Soft bellows cups lift two cartons side by side under a robot's vacuum tool, and without a firm edge to bear on the cartons would sway; one such edge is wanted along each long side of the tool. Take the cartons' top as height zero and the tool's middle as the length's datum: the tool's side has M6 threads at ±138 mm, at heights of 68 and 86 mm, its top is at 106 mm, its ends are at ±200 mm, and the cups' lips reach zero when they are drawn up. Up to 660 N of suction pushes up on each edge, cup wear calls for a few millimetres of height adjustment, the weight counts against the robot's payload, and 800 pieces are made a year.

A flat plate on edge is stiff in the one direction that is loaded, so I cut the guide from 6 mm 6061-T6 sheet by laser. It is 400 mm long, as long as the tool, and 103 mm high. Its lower edge stands at the carton's top.

Height is set with two upright slots, 6.6 mm wide. Each takes both screws of its pair, and lets the guide go up by 6 mm or down by 4. Friction holds it: the suction asks only 660 / 4 = 165 N of each M6 screw.

Four windows, 74 mm high, take out about 0.3 kg, nearly half of the plate, and let the operator see the cups. Below them stays a strip 14 mm high that bears on the cartons. Between the windows the plate stays solid round the slots, where the force goes into the tool.

The part in build123d (millimetres):

```python
"""Carton guide. x runs along the tool from its middle, and y upward; y = 0 lies 142 above the cartons' top."""

import math
from build123d import *

CLEAR = {3: 3.4, 4: 4.5, 5: 5.5, 6: 6.6, 8: 9, 10: 11, 12: 13.5, 16: 17.5, 20: 22}
ADD, CUT = Mode.ADD, Mode.SUBTRACT


def point(axis, level, spot=(0, 0)):
    """The point at that level along the axis; a spot holds the two other coordinates, in the order x, y, z."""
    k = "XYZ".index(axis[-1])
    return Vector(*spot[:k], level, *spot[k:])


def outline(corners):
    """A sketch through corners (u, v) or (u, v, radius)."""
    ends, edges = [], []
    for k, c in enumerate(corners):
        a, p, b = (Vector(*q[:2]) for q in (corners[k - 1], c, corners[(k + 1) % len(corners)]))
        if len(c) < 3 or not c[2]:
            ends.append((p, p))
            continue
        back, ahead = (a - p).normalized(), (b - p).normalized()
        half = math.acos(back.dot(ahead)) / 2
        ends.append((p + back * (c[2] / math.tan(half)), p + ahead * (c[2] / math.tan(half))))
        edges.append(Edge.make_three_point_arc(ends[-1][0], p + (back + ahead).normalized() * (c[2] / math.sin(half) - c[2]), ends[-1][1]))
    edges += [Edge.make_line(a[1], b[0]) for a, b in zip(ends, ends[1:] + ends[:1]) if (a[1] - b[0]).length > 1e-6]
    return Face(Wire.combine(edges, 1e-5)[0])


def rect(u0, u1, v0, v1, r=0):
    return outline([(u0, v0, r), (u1, v0, r), (u1, v1, r), (u0, v1, r)])


def slot(a, b, width):
    return rect(min(a[0], b[0]) - width / 2, max(a[0], b[0]) + width / 2, min(a[1], b[1]) - width / 2, max(a[1], b[1]) + width / 2, width / 2)


def laid_at(sketch, axis, level):
    """The sketch moved to that level; its u and v become a spot's two coordinates."""
    return {"X": Plane.YZ.offset(level), "Y": Plane.XZ.offset(-level), "Z": Plane.XY.offset(level)}[axis[-1]] * sketch


def pad(sketch, axis, start, end, taper=0, mode=ADD):
    """Extrudes a sketch from one level to another; with taper it narrows on the way."""
    face, along = laid_at(sketch, axis, start), point(axis, end - start)
    face = face if face.normal_at().dot(along) > 0 else -face
    return extrude(face, along.length, dir=along.normalized(), taper=taper, mode=mode)


def machine(*features):
    for feature in features:
        add(feature.solids(), mode=CUT, clean=False)


BODY_TOP = -36
BODY_Y = 188
END_T = 12
GUIDE_T = 6
CARTON_TOP = -142


def plate(sketch, thickness, *features):
    with BuildPart() as piece:
        pad(sketch, "Z", 0, thickness)
        machine(*features)
    return piece.part


def pierced(sketch, *openings):
    with BuildSketch() as blank:
        add(sketch)
        add(list(openings), mode=CUT)
    return blank.face()


def guide_blank():
    """The cups draw the cartons up against its lower edge, which keeps them level."""
    windows = [rect(*sorted((s * a, s * b)), -128, -54, 8) for a, b in ((7, 112), (162, 186)) for s in (1, -1)]
    return pierced(rect(-BODY_Y - END_T, BODY_Y + END_T, CARTON_TOP, BODY_TOP - 3, 4), *windows, *[slot((y, -80), (y, -52), CLEAR[6]) for y in (138, -138)])


result = plate(guide_blank(), GUIDE_T)
```
